This beam joins two columns 620 mm apart and guides a dispensing head that loads it with 90 N and a forward tilt of 12 N m; 150 a year. From mid-length, mid-height and the plane of the guide blocks' tops, two 12 mm rails sit at ±40 high, 13 back, with M3 screws every 50; the drive's end blocks take M5 at ±302 and ±39; the screw runs 17 back, and its 57 mm motor 63.5 back at the right. Each column has M6 screws ±53 high, 30 and 56 back, and dowels 43 back; carriage walls pass at 46 to 54 above and below centre. On top, a cable chain's end has M3 screws at -225, 70 and 80 back, and its lines enter at -256, 75 back; inside they meet a plug (M3 at -185, -23 and 9 high) and an air union (-225, 20.5 high), a sensor's plug needs a rounded opening of 8 x 14 at -289.5, 13.5 low, and a cover closes the rear.

The tilt matters more than the weight, since it twists the beam. A 6063 extrusion can have a closed cell above and below the screw's channel. With 4 mm walls the two cells hold the twist to about 0.0001 rad at mid-span.

The section is 124 mm high and 100 deep. A 5 mm web parts the screw's channel in front from a rear chamber for motor and cables. The motor is too deep for that chamber, so a window 76 mm long is cut through the web at its end. Lips at the front leave 1 mm beside the carriage's walls.

Extrusion isn't straight enough for rails. Their seats, one 1.5 mm shoulder, the ends and the rail holes are therefore milled in one set-up. Bosses in the cells give the end screws and dowels solid metal. The outside is powder coated white, and the channel is painted black.

The part in FreeCAD (millimetres):

```python
"""Beam: x runs along it, y up and z forward, from mid-length, mid-height and the plane of the guide blocks' tops."""

import math

import FreeCAD as App
import Part
from FreeCAD import Vector

X, Y, Z = Vector(1, 0, 0), Vector(0, 1, 0), Vector(0, 0, 1)
SIDES = (1, -1)


def grid(xs, ys, zs):
    """Every point with one of these x, y and z."""
    xs, ys, zs = ([v] if isinstance(v, (int, float)) else v for v in (xs, ys, zs))
    return [Vector(x, y, z) for x in xs for y in ys for z in zs]


def pm(half, middle=0):
    """The two places that lie half to either side of the middle."""
    return middle - half, middle + half


def moved(points, by):
    return [p + by for p in points]


def placed(points, place):
    return [place.multVec(p) for p in points]


PITCH = {3: 0.5, 4: 0.7, 5: 0.8, 6: 1.0, 8: 1.25}
DOWEL_IN = {4: 6, 5: 10}  # how deep dowels of these diameters are pressed
KIT_HALF = 310
END_T = 16
RAIL_V = 40
RAIL_W = 12
SEAT_W = -13
RAIL_HOLES = range(-275, 276, 25)  # every second one takes a screw
SHOULDER_V, SHOULDER_H = RAIL_V + RAIL_W / 2, 1.5
CHANNEL, LEDGE_T, FLOOR_W, FLOOR_T = 31, 8, -35.5, 5
BED_W = FLOOR_W - FLOOR_T
MOTOR_WINDOW, WINDOW_R = 234, 6
HOUSING_V = 23.5
WING_BOLT_V = 39
SENSOR_INSET = 10
SENSOR_LEAD = Vector(-12, 0, 4.5)
SENSOR_V = SENSOR_INSET - HOUSING_V
END_FACE = KIT_HALF - END_T
END_MIDDLE = KIT_HALF - END_T / 2
RAIL_SCREWS = grid(RAIL_HOLES[::2], pm(RAIL_V), SEAT_W)
WING_BOLTS = grid(pm(END_MIDDLE), pm(WING_BOLT_V), SEAT_W)
SENSOR_HOLE = Vector(SENSOR_LEAD.z - END_FACE, SENSOR_V, FLOOR_W)
SENSOR_SLOT = (8, 14)  # passes the sensor's plug; a slit grommet lines it afterwards
COLUMN_Y = 640
COLUMN_D = 100
COLUMN_BOLT = 13
BEAM_V = 62
BEAM_LIP = 7
BEAM_PORT_V = 53
BEAM_WALL = 4
BEAM_FRONT = 7
BEAM_BACK = BEAM_FRONT - COLUMN_D
X_FACE = COLUMN_Y - COLUMN_D / 2 + BEAM_FRONT  # where z = 0 lies, counted back through the robot like COLUMN_Y and CHAIN_Y
BEAM_PORTS = grid(0, pm(BEAM_PORT_V), pm(COLUMN_BOLT, X_FACE - COLUMN_Y))
BEAM_DOWELS = grid(0, pm(BEAM_PORT_V), X_FACE - COLUMN_Y)
# where the chain's lines part from the base's
BEAM_PLUG = App.Placement(Vector(-185, -7, BED_W), App.Rotation(X, 180))
BEAM_UNION = App.Placement(Vector(-225, 12, BED_W), App.Rotation(Y, 180))
BEAM_REAR_SCREWS = grid((-290, 0, 290), pm(45), BEAM_BACK)
PLUG_EARS = grid(0, pm(16), 0)
UNION_EAR = Vector(0, 8.5, 0)
CHAIN_PITCH = 20
CHAIN_Y = 672
CHAIN_LYING = 11
CHAIN_BEND_X = 8
CHAIN_START = CHAIN_BEND_X - CHAIN_LYING * CHAIN_PITCH
CHAIN_SCREWS = grid(13, pm(5), 0)
CHAIN_SLOT_X, CHAIN_SLOT, CHAIN_SLOT_R = -256, (26, 22), 5  # the cables rise through the beam here


def rods(d, points, way, length):
    """Cylinders that stand on the points and run that way."""
    return [Part.makeCylinder(d / 2, length, p, way) for p in points]


def holes(shape, d, points, face, depth):
    """Holes into the face that looks that way."""
    return shape.cut(rods(d, points, -face, depth))


def outline(*corners):
    """A face from its square corners: (a, b), or (a, b, radius) where it is rounded."""
    points = [Vector(c[0], c[1], 0) for c in corners]
    ends, arcs = [], []
    for i, c in enumerate(corners):
        p = points[i]
        r = c[2] if len(c) > 2 else 0
        before = (points[i - 1] - p).normalize()
        after = (points[(i + 1) % len(points)] - p).normalize()
        start, end = p + before * r, p + after * r
        ends.append((start, end))
        if r:
            middle = p + (before + after) * (r * (1 - math.sqrt(0.5)))
            arcs.append(Part.Arc(start, middle, end).toShape())
        else:
            arcs.append(None)
    edges = []
    for i, arc in enumerate(arcs):
        edges.append(Part.LineSegment(ends[i - 1][1], ends[i][0]).toShape())
        if arc:
            edges.append(arc)
    return Part.Face(Part.Wire(edges))


def both_halves(*corners):
    """The corners of a symmetric outline, from those of its right half."""
    return [*corners, *[(-c[0], *c[1:]) for c in reversed(corners)]]


def window(size, radius, middle):
    """A rounded rectangle."""
    (a, b), (u, v) = middle, (size[0] / 2, size[1] / 2)
    return outline((a - u, b - v, radius), (a + u, b - v, radius), (a + u, b + v, radius), (a - u, b + v, radius))


def slot(width, length, middle):
    """A slot that is long in the second direction."""
    a, b = middle
    r = width / 2
    h = length / 2 - r
    right_low, right_high = Vector(a + r, b - h, 0), Vector(a + r, b + h, 0)
    left_low, left_high = Vector(a - r, b - h, 0), Vector(a - r, b + h, 0)
    return Part.Face(Part.Wire([
        Part.LineSegment(right_low, right_high).toShape(),
        Part.Arc(right_high, Vector(a, b + h + r, 0), left_high).toShape(),
        Part.LineSegment(left_high, left_low).toShape(),
        Part.Arc(left_low, Vector(a, b - h - r, 0), right_low).toShape(),
    ]))


def prism(face, axis, start, end):
    """Extrudes a face along X (drawn in y, z), Y (drawn in x, z) or Z (drawn in x, y)."""
    if axis == X:
        turn = App.Rotation(Vector(1, 1, 1), 120)
    elif axis == Y:
        turn = App.Rotation(X, 90)
    else:
        turn = App.Rotation()
    place = App.Placement(axis * start, turn)
    return face.transformed(place.toMatrix()).extrude(axis * (end - start))


def rail_bed_holes(shape):
    """Threads for rails and end blocks, and the sensor's cable hole."""
    shape = holes(shape, 3, RAIL_SCREWS, Z, LEDGE_T)
    shape = holes(shape, 5, WING_BOLTS, Z, LEDGE_T)
    return shape.cut(prism(slot(*SENSOR_SLOT, (SENSOR_HOLE.x, SENSOR_HOLE.y)), Z, BED_W, FLOOR_W))


def beam_section():
    """The extrusion: lips, two cells with rail ledges and a boss for screw ports and dowel, and a web between the screw's and the motor's chamber."""
    lip, back = BEAM_V - BEAM_LIP, BEAM_BACK + 5
    half = [(CHANNEL, BED_W, 1), (CHANNEL, BEAM_BACK, 1), (BEAM_V, BEAM_BACK, 1), (BEAM_V, BEAM_FRONT, 1), (lip, BEAM_FRONT, 1),
            (lip, SEAT_W, 1), (CHANNEL, SEAT_W), (CHANNEL, FLOOR_W, 1)]
    corners = both_halves(*half)
    step = [(lip, SEAT_W + SHOULDER_H, 1), (SHOULDER_V + 3, SEAT_W + SHOULDER_H), (SHOULDER_V + 3, SEAT_W)]
    corners[10:11] = [(-c[0], *c[1:]) for c in reversed(step)]
    corners[5:6] = [step[0], (SHOULDER_V, SEAT_W + SHOULDER_H), (SHOULDER_V, SEAT_W)]
    solid = prism(outline(*corners), X, -KIT_HALF, KIT_HALF)
    cell_size = (BEAM_V - CHANNEL - 2 * BEAM_WALL, SEAT_W - LEDGE_T - back)
    for v, dowel in zip(pm((BEAM_V + CHANNEL) / 2), BEAM_DOWELS):
        cell = prism(window(cell_size, 2, (v, (SEAT_W - LEDGE_T + back) / 2)), X, -KIT_HALF, KIT_HALF)
        boss = prism(slot(13, 2 * COLUMN_BOLT + 13, (dowel.y, dowel.z)), X, -KIT_HALF, KIT_HALF)
        solid = solid.cut(cell.cut(boss))
    return solid.cut(rods(6 - PITCH[6], moved(BEAM_PORTS, X * -KIT_HALF), X, 2 * KIT_HALF))


BEAM_PLUG_SCREWS = placed(PLUG_EARS, BEAM_PLUG) + placed([UNION_EAR], BEAM_UNION)
CHAIN_W_AT = X_FACE - CHAIN_Y
CHAIN_ANCHORS = [Vector(CHAIN_START - p.x, BEAM_V, CHAIN_W_AT + p.y) for p in CHAIN_SCREWS]

beam = beam_section()
beam = rail_bed_holes(beam)
beam = beam.cut(prism(window((2 * (KIT_HALF - MOTOR_WINDOW), 2 * CHANNEL), WINDOW_R, (KIT_HALF, 0)), Z, BED_W - 1, SEAT_W))
beam = beam.cut(prism(window(CHAIN_SLOT, CHAIN_SLOT_R, (CHAIN_SLOT_X, CHAIN_W_AT)), Y, CHANNEL, BEAM_V))
beam = holes(beam, 3, CHAIN_ANCHORS, Y, BEAM_WALL)
beam = holes(beam, 3, BEAM_REAR_SCREWS, -Z, 5)
beam = holes(beam, 3, BEAM_PLUG_SCREWS, -Z, FLOOR_T)
for s in SIDES:
    beam = holes(beam, 6, moved(BEAM_PORTS, X * (s * KIT_HALF)), X * s, 15)
    beam = holes(beam, 5, moved(BEAM_DOWELS, X * (s * KIT_HALF)), X * s, DOWEL_IN[5] + 1)

result = beam.removeSplitter()
Part.show(result)
```
